The foot is the base of a small motorised camera mount that weighs 43 g in all. It stands loose on a table or is screwed to a bracket. Datum: the table is z = 0, on the foot's vertical axis.

- It carries a stand whose plate is 32.6 x 21.4 mm with 2.4 mm corners. The plate is centred on the axis, with its underside at z = 17. It must be located and kept from turning.
- A rubber ring 1 mm thick lies between foot and table. It spans radii 20.4 to 27.4 mm and is cut straight at x = 23.9.
- Two 2.9 mm tapping screws come up through the ring at y = ±24.
- Screwed down, it resists 28 mN m about the vertical. Loose, it must not tip easily, so weight low down is welcome.
- Room: a 65 mm circle, and nothing above z = 19, where a cable leaves.
- Indoors, up to 40 °C; 50 a year.

The foot needs a wide stance, some weight and a keyed seat. Fifty a year suits filament printing in PLA, upright, with 40% fill for weight.

The rim is 56 mm across, so the whole rubber ring is backed. It is 8 mm tall, which gives depth for two 2.4 mm pilots, 7 mm deep. At stall each screw takes 28 / 48 = 0.6 N.

A rectangular recess 1.2 mm deep, with 0.2 mm of room all round, places the stand and stops it turning. A well 30.6 mm across is open below it. The plate rests on a ledge at each end of the recess, 1.2 mm wide in the middle and about 3.5 mm at the corners. Lower down the well widens, under a 45° roof that prints without support.

The coved shoulder leans inward for the same reason. The 28 facets that the flat leaves on the rim and the 16 studs are styling.

The model, in FreeCAD:

```python
"""Foot."""

import math

import FreeCAD as App
import Part
from FreeCAD import Vector

FIT = 0.2  # room beside what is pushed into a print
LEAD_IN = 0.4  # chamfer at mouths, ends and bed edges
FOOT_R, FOOT_FACETS, RIM_H = 28, 32, 9
FOOT_FLAT = 24.3  # one side of the rim is cut flat
COLLAR_R, COLLAR_H, FOOT_H = 20.6, 1, 18.2
COVE = (23.4, 12.8)  # radius and height of a point in the shoulder's cove
STUDS, STUD_R, STUD_AT, STUD_Z = 16, 2.5, 21.3, 13.4
WELL_R = 15.3
HOLLOW_R, HOLLOW_H, SOLE_TOP = 19, 6, 3  # the well widens at 45 degrees under the shoulder
PAD_T = 1
FIX_PITCH = 48
FIX_PILOT = 2.4
FIX_DEPTH = 7
STAND_SINK = 1.2  # recess that locates and clocks the stand
POST_GAP = 22.6
POST_T = 5
PLATE_L = POST_GAP + 2 * POST_T
PLATE_W = 21.4
PLATE_CORNER = 2.4
PLATE_Z = FOOT_H - STAND_SINK

ORIGIN = Vector(0, 0, 0)
X = Vector(1, 0, 0)
Z = Vector(0, 0, 1)

# coved shoulder and collar
outline = Part.makePolygon([Vector(x, 0, z) for x, z in (
    (COLLAR_R, FOOT_H - COLLAR_H),
    (COLLAR_R, FOOT_H - LEAD_IN),
    (COLLAR_R - LEAD_IN, FOOT_H),
    (0, FOOT_H),
    (0, RIM_H),
    (FOOT_R - FIT, RIM_H),
)])
cove = Part.Arc(
    Vector(FOOT_R - FIT, 0, RIM_H),
    Vector(COVE[0], 0, COVE[1]),
    Vector(COLLAR_R, 0, FOOT_H - COLLAR_H),
).toShape()
shoulder = Part.Face(Part.Wire(outline.Edges + [cove])).revolve(ORIGIN, Z, 360)

# faceted rim
corners = []
for i in range(FOOT_FACETS):
    a = 2 * math.pi * i / FOOT_FACETS
    corners.append(Vector(FOOT_R * math.cos(a), FOOT_R * math.sin(a), PAD_T))
rim = Part.Face(Part.makePolygon(corners + [corners[0]])).extrude(Vector(0, 0, RIM_H - PAD_T))
foot = shoulder.fuse(rim)
foot = foot.cut(Part.makeBox(FOOT_R, 2 * FOOT_R, FOOT_H + 1, Vector(FOOT_FLAT, -FOOT_R, 0))).removeSplitter()
foot = foot.makeChamfer(LEAD_IN, [e for e in foot.Edges if e.CenterOfMass.z < PAD_T + 0.01])

studs = []
for i in range(STUDS):
    stud = Part.makeSphere(STUD_R)
    # poles and seam lie inside the shoulder
    stud.Placement = App.Placement(
        Vector(STUD_AT, 0, STUD_Z), App.Rotation(X, 90) * App.Rotation(Z, 180))
    stud.rotate(ORIGIN, Z, i * 360 / STUDS)
    studs.append(stud)
foot = foot.multiFuse(studs).removeSplitter()

# well
well = Part.Face(Part.makePolygon([Vector(x, 0, z) for x, z in (
    (0, SOLE_TOP),
    (HOLLOW_R, SOLE_TOP),
    (HOLLOW_R, HOLLOW_H),
    (WELL_R, HOLLOW_H + HOLLOW_R - WELL_R),
    (WELL_R, FOOT_H),
    (0, FOOT_H),
    (0, SOLE_TOP),
)])).revolve(ORIGIN, Z, 360)
foot = foot.cut(well)

# recess for the stand
length, width = PLATE_L + 2 * FIT, PLATE_W + 2 * FIT
recess = Part.makeBox(length, width, STAND_SINK, Vector(-length / 2, -width / 2, PLATE_Z))
recess = recess.makeFillet(
    PLATE_CORNER + FIT, [e for e in recess.Edges if abs(e.Length - STAND_SINK) < 1e-6])
foot = foot.cut(recess)

# for the fixing screws
for y in (-FIX_PITCH / 2, FIX_PITCH / 2):
    at = Vector(0, y, PAD_T)
    pilot = Part.makeCylinder(FIX_PILOT / 2, FIX_DEPTH, at)
    sink = Part.makeCone(FIX_PILOT / 2 + LEAD_IN, FIX_PILOT / 2, LEAD_IN, at)
    foot = foot.cut(pilot.fuse(sink))

result = foot.removeSplitter()
Part.show(result)
```
